This is the foot of a removable gas plug on a battery cell: gas rises through it and condensed water runs back. Heights are from the top of the cell's neck. The neck's deck is 3.5 mm thick and flat on top out to 41 mm across, with a 24.6 mm hole and two opposite slots 10.6 mm wide and 30.6 mm across. Under the deck are stops for a quarter turn, clockwise from above to lock, and detents 0.3 mm high. A sponge ring, 36 mm outside, 24 mm inside and 5 mm thick, seals on the neck and works best squeezed by 30%; pushing on the plug must not unseat it. A polypropylene housing, 48 mm outside and 44 mm inside, is joined permanently with its rim at 28 mm. A ceramic cartridge must be held by its foot, a disc 17.2 mm wide and 4 mm thick with its underside at 26 mm; above the disc it is 16 mm wide. People turn the plug by hand. Yearly: 48,000.

Polypropylene stands acid mist, welds to a housing of its own kind and flexes for a snap fit. Two slides form the waist.

A 24 mm spigot enters the neck. Two ears, 10 mm wide and 30 mm across, pass the slots; their 2 mm ramps then pull the plug down under the deck. The flange ends 3.5 mm above the neck, which squeezes the sponge by 1.5 mm, or 30%. A skirt stops 0.4 mm above the neck: enough to ride over the 0.3 mm detents, too little for a push to unseat the ring.

The 20 mm bore passes gas. The dish round it falls 4 mm inwards, so water drains back.

The housing's rim stands on a ledge inside a lip. A 48 mm bore would leave no play round the housing, and a ledge at 28 mm no stock to melt. So the lip's bore is 48.4 mm and the ledge lies at 28.5 mm; the weld melts 0.5 mm away and brings the rim to 28 mm. A step from the ledge down to the dish gives the melt room.

Two ribs seat the cartridge, and two jaws hook 0.45 mm over its disc. A jaw 1.3 mm thick and free for about 6 mm strains by 1.5 × 1.3 × 0.45/6.25² = 2.2%, once.

The model, in build123d:

```python
"""Plug base. Z = 0 is the flange's underside, 3.5 mm above the top of the neck."""

from build123d import *

DRAFT = 0.55
LID_WALL = 3.5
GASKET_T = 5
GASKET_SQUEEZE = 1.5
SPIGOT_D, SPIGOT_L, SPIGOT_LEAD, BASE_BORE = 24, 13.5, 0.8, 20
EAR_REACH, EAR_W, EAR_T, EAR_RAMP = 15, 10, 4.5, 2
EAR_Z = GASKET_SQUEEZE - GASKET_T - LID_WALL
FLANGE_D, FLANGE_H, STEM_D, DISH_D, DISH_Z, DISH_H = 40, 4.5, 25, 52, 21.5, 27.5
SKIRT_T, SKIRT_GAP = 1.4, 0.4  # meets the neck before a push on the plug can lift the gasket
GUSSET_T, GUSSET_OUT, LEDGE_Z = 1.5, 2.5, 24.5
SEAT_Z, SEAT_T, JAW_W, JAW_T, JAW_TOP, JAW_DRAFT, BARB = 22.5, 1.6, 8, 1.3, 34.5, 3, 0.45
HOUSING_D = 48
HOUSING_WALL = 2
WELD_PLAY, WELD_STOCK = 0.2, 0.5  # round the housing's rim, and under it to melt
STOPPER_D = 17.2
STOPPER_T = 4
THROAT_Z, JAW_Z, CATCH_Z = DISH_Z - 1, DISH_Z - 4, SEAT_Z + STOPPER_T + 0.25

bore, spigot, flange, jaw = BASE_BORE / 2, SPIGOT_D / 2, FLANGE_D / 2, STOPPER_D / 2 + 0.2
with BuildPart() as ear:  # its ramp draws the plug down on the gasket
    with BuildSketch(Plane.YZ.offset(bore + 0.4)):
        Polygon((0.1 - EAR_W / 2, EAR_Z - EAR_T), (EAR_W / 2 - 0.1, EAR_Z - EAR_T), (EAR_W / 2, EAR_Z), (-0.5, EAR_Z),
                (-EAR_W / 2, EAR_Z - EAR_RAMP), align=None)
    extrude(amount=EAR_REACH - bore)
    with BuildSketch(Plane.XY.offset(EAR_Z + 1)):  # its end is round, and turns clear of the keyhole's
        Circle(EAR_REACH)
    extrude(amount=-SPIGOT_L, taper=2, mode=Mode.INTERSECT)
with BuildPart() as skirt:  # round the gasket, open over the ears
    with BuildSketch():
        Circle(flange - 0.1)
        Circle(flange - 0.1 - SKIRT_T, mode=Mode.SUBTRACT)
        Rectangle(FLANGE_D, EAR_W + 2, mode=Mode.SUBTRACT)
    extrude(amount=SKIRT_GAP + GASKET_SQUEEZE - GASKET_T, taper=1)
with BuildPart() as retainer:  # a jaw that snaps over the cartridge's foot, and a seat rib a quarter turn from it
    with BuildSketch(Plane.XZ):
        Polygon((jaw + 0.1, JAW_Z), (bore + 0.8, JAW_Z), (jaw + JAW_T, DISH_Z), (jaw + JAW_T - 0.2, JAW_TOP), (jaw, JAW_TOP),
                (STOPPER_D / 2 - BARB, CATCH_Z + 1), (STOPPER_D / 2 - BARB, CATCH_Z), (jaw, CATCH_Z), align=None)
    extrude(amount=JAW_W / 2, both=True)
    with BuildSketch(Plane.XY.offset(JAW_Z)):
        Rectangle(DISH_D, JAW_W)
    extrude(amount=JAW_TOP, taper=JAW_DRAFT, mode=Mode.INTERSECT)
    with BuildSketch(Plane.YZ):
        Polygon((jaw - 3, SEAT_Z), (jaw - 2.9, JAW_Z), (bore + 1, JAW_Z), (bore + 4, THROAT_Z), (jaw + JAW_T, JAW_TOP),
                (jaw + 0.2, JAW_TOP), (jaw, SEAT_Z), align=None)
    extrude(amount=SEAT_T / 2, both=True)
    with BuildSketch(Plane.XY.offset(JAW_Z)):
        Rectangle(DISH_D, JAW_W)
        Rectangle(SEAT_T, DISH_D)
    extrude(amount=JAW_TOP, taper=DRAFT, mode=Mode.INTERSECT)
with BuildPart() as base:
    with BuildSketch(Plane.XZ):
        Polygon((bore + 0.35, -SPIGOT_L), (spigot - 0.15 - SPIGOT_LEAD, -SPIGOT_L),
                (spigot - 0.15, 2 * SPIGOT_LEAD - SPIGOT_L), (spigot, 0), (flange - 0.1, 0), (flange, FLANGE_H - 1),
                (flange - 1.5, FLANGE_H), (STEM_D / 2, FLANGE_H + 1.5), (STEM_D / 2, DISH_Z - 3), (DISH_D / 2, DISH_Z),
                (DISH_D / 2 - 0.1, DISH_H), (HOUSING_D / 2 + WELD_PLAY, DISH_H), (HOUSING_D / 2 + WELD_PLAY, LEDGE_Z + WELD_STOCK),
                (HOUSING_D / 2 - HOUSING_WALL, LEDGE_Z + WELD_STOCK), (HOUSING_D / 2 - HOUSING_WALL - 0.1, LEDGE_Z),
                (bore + 0.1, THROAT_Z), (bore, JAW_Z), align=None)
    revolve()
    with BuildSketch(Plane.XY.offset(FLANGE_H)):
        with PolarLocations(STEM_D / 2 + GUSSET_OUT / 2 - 0.5, 4):
            Rectangle(GUSSET_OUT + 1, GUSSET_T)
    extrude(amount=THROAT_Z - FLANGE_H)
    add(skirt.part)
    with PolarLocations(0, 2):
        add(ear.part)
        add(retainer.part)

result = base.part
```
